- A trim ring round the foot of a robot's camera mast. It breaks up a plain olive tube with a raised line that stands out.
- Seat: a turned aluminium socket, 61 mm in diameter under its olive paint, standing upright on the deck. The ring slides on from above.
- Heights above the deck: one ring starts at 65 mm, the other at 112 mm.
- Above each ring, 7.6 mm button heads clamp the mast. They are centred at 75 and 135 mm and go in after the rings.
- It carries no load, but must not slip down or rattle as the robot drives.
- Rain, mud, and hands that grip the mast.
- 80 a year.

With no load to carry, only the seat and the screw heads decide anything. I turn the ring from 6061, the same metal as the socket, so the two do not corrode against each other, and powder coat it black.

The bore is 61.3 mm. A bore of 61.1 mm would leave 0.05 mm all round on bare metal, but about 0.07 mm of paint makes the socket 61.14 mm, so that ring would not go on. Powder in the bore would take another 0.14 mm, so I have the bore masked when the ring is coated. That leaves 0.08 mm all round for adhesive, which holds the ring at its height without a screw. Chamfers of 0.4 mm at both ends of the bore help it over the socket's top.

The outside is 66 mm, so the ring stands 2.5 mm proud and can be seen. Its edges are rounded 1 mm for the hands.

It is 5 mm high. The lower ring then ends at 70 mm, and the screw head above it begins at 71.2 mm, so both rings can be alike.

The model, in FreeCAD:

```python
"""Mast band. z = 0 is its lower face, which sits 65 or 112 mm above the deck."""

import FreeCAD as App
import Part
from FreeCAD import Vector

RING_BOND = 0.3  # on the diameter: 0.14 for the socket's paint, 0.16 for adhesive; the bore is masked when the ring is coated
SOCKET_D = 61
MAST_BAND = (66, 5)


def circles(shape, radius):
    """The circular edges of this radius."""
    return [e for e in shape.Edges if isinstance(e.Curve, Part.Circle) and abs(e.Curve.Radius - radius) < 1e-4]


def make_mast_ring(outside, high):
    bore = (SOCKET_D + RING_BOND) / 2
    ring = Part.makeCylinder(outside / 2, high)
    ring = ring.cut(Part.makeCylinder(bore, high + 2, Vector(0, 0, -1)))
    ring = ring.makeFillet(1, circles(ring, outside / 2))
    return ring.makeChamfer(0.4, circles(ring, bore))


result = make_mast_ring(*MAST_BAND)
Part.show(result)
```
